A blind wearer has to know by touch which end of a shoulder-worn robot is the rear, so its rear flap gets a large raised X. Taking a point on the flap's flat outer face as datum, the skin has a 5.2 mm hole 30 mm to one side and a 5.2 x 6.4 mm slot 30 mm to the other, on a line that falls 28° from horizontal to the right, seen from behind; the flap's lower edge is 28 mm below, its sides are 52.5 mm away, and 24.5 mm above the datum the flat runs into a shoulder of 55 mm radius. The skin is 2 mm thick with a metal plate directly behind it, and the mark lives in sun and gets rubbed and bumped; 50 are needed a year.

Fingers read height and direction, so the arms stand 5.5 mm proud, are 9.5 mm wide and cross at ±28°, which fills 92 x 54 mm of the flap. The upper tips overrun the flat by 2.5 mm, but the skin falls away by only 0.06 mm there, which the glue fills. The inner corners are blended and the front edge is chamfered, so nothing catches a sleeve.

It is printed in ASA on its face, with the pegs pointing up. The back is hollow with 1.2 mm walls, because a solid X would be dead weight on a shoulder. Solid bridges remain under the two 5 mm pegs, and glue holds the rim and the bridges.

One peg fits the hole and places the X. The other floats 0.7 mm each way along the slot, so it sets the angle without fighting the scatter of two prints. The pegs are 1.8 mm long and stop short of the metal plate.

CAD program (build123d, mm):

```python
"""Raised X. Its back lies on z = 0, and its pegs point into the flap. Seen from behind the robot, x runs right and y down the flap."""

from build123d import *

WALL, GAP = 2, 0.2
LIGHT = 1.2
X_ANGLE = 28
X_ARM = 50.5
X_WIDTH = 9.5
X_HEIGHT = 5.5
X_TIP, X_SIDE_BLEND, X_TOP_BLEND = 2.5, 5, 12
PEG = 5
PEG_REACH = 30
UP = (Align.CENTER, Align.CENTER, Align.MIN)
PEGS = [Rot(0, 0, angle) * Pos(PEG_REACH, 0) for angle in (X_ANGLE, X_ANGLE + 180)]

with BuildPart() as cross:
    with BuildSketch() as outline:
        for side in (-1, 1):
            RectangleRounded(2 * X_ARM, X_WIDTH, X_TIP, rotation=side * X_ANGLE)
        fillet([v for v in outline.vertices() if abs(v.Y) < GAP], X_SIDE_BLEND)
        fillet([v for v in outline.vertices() if abs(v.X) < GAP], X_TOP_BLEND)
    extrude(amount=-X_HEIGHT)
    chamfer(cross.edges().group_by(Axis.Z)[0], 0.5)
    # Hollow behind, but for a bridge under each peg; it is glued on its rim and the bridges
    with BuildSketch():
        offset(outline.sketch, -LIGHT)
        with Locations(*PEGS):
            Rectangle(PEG + 2 * WALL, X_WIDTH, mode=Mode.SUBTRACT)
    extrude(amount=LIGHT - X_HEIGHT, mode=Mode.SUBTRACT)
    with Locations(*PEGS):
        Cylinder(PEG / 2, WALL - GAP, align=UP)
    chamfer(cross.edges().group_by(Axis.Z)[-1], 0.6)

result = cross.part
```
